Hold down a pair of batteries in a tracked machine that jolts up to 2 g upward. Standing side by side they measure 378 across, 513 long and 195 high, and weigh 66 kg together. Round their foot is a steel frame 12 high, with an M8 thread 222 to each side of the pair's middle, at half the batteries' length. Heights are from the floor that both stand on. The terminals stand on top, 215 from mid-length, and must stay free. Crews change batteries in the field with one spanner, through a side door. The bay is damp and dusty. Ten are needed each year.

A jolt of 2 g, less the weight, lifts the batteries with about 650 N. One strap over the middle of both can hold that and stays well clear of the terminals, which are 215 away. I make it from 4 mm S355, 50 wide, laser-cut and bent four times into a hat. Spread evenly over the 400 between the legs, 650 N gives 650 x 400 / 8 = 32,500 Nmm; divided by 133 mm³ that is 244 MPa, below yield.

The height matters most. From the frame's top to the batteries' top is 195 - 12 = 183, and I make the strap 181 inside. So its feet hang 2 mm clear, and the two M8 bolts pull it down on the batteries instead of bottoming on the frame. The legs stand 9 mm off the cases, and the feet have 9 mm holes.

The part in FreeCAD (millimetres):

```python
"""Battery strap. z = 0 is the underside of its feet, 14 above the floor that the batteries stand on."""

import FreeCAD as App
import Part
from FreeCAD import Vector

CLEAR = {4: 4.5, 6: 6.6, 8: 9, 10: 11, 12: 13.5, 14: 15.5, 16: 17.5, 20: 22, 24: 26}  # clearance holes, ISO 273
BATTERY = (513, 189, 195)
STRAP_BOLTS = [(-222, 0), (222, 0)]
TRAY_T = 12
STRAP_GAP = 2  # the strap's feet stand clear of the frame, so that its bolts pull it down on the batteries


def both_sides(half):
    return [(-x, z) for x, z in half[::-1]] + half


def round_corners(shape, r, corners):
    """Fillets the edges along y that pass through the corners (x, z)."""
    edges = [e for e in shape.Edges
             if any(e.CenterOfMass.isEqual(Vector(x, 0, z), 0.01) for x, z in corners)]
    return shape.makeFillet(r, edges)


def make_battery_strap():
    side, top = BATTERY[1] + 11, BATTERY[2] - TRAY_T - STRAP_GAP + 2
    t, r, width = 4, 6, 50
    h = t / 2

    # upper and lower face of the folded plate, from the top to the end of the foot
    upper = [(side + h, top + h), (side + h, t), (side + 40, t)]
    lower = [(side - h, top - h), (side - h, 0), (side + 40, 0)]
    corners = both_sides(upper) + both_sides(lower)[::-1]
    points = [Vector(x, -width / 2, z) for x, z in corners]
    strap = Part.Face(Part.makePolygon(points + points[:1])).extrude(Vector(0, width, 0))

    strap = round_corners(strap, r, both_sides([lower[0], upper[1]]))
    strap = round_corners(strap, r + t, both_sides([upper[0], lower[1]]))

    holes = [Part.makeCylinder(CLEAR[8] / 2, t + 2, Vector(x, y, -1)) for x, y in STRAP_BOLTS]
    return strap.cut(holes)


result = make_battery_strap()
Part.show(result)
```
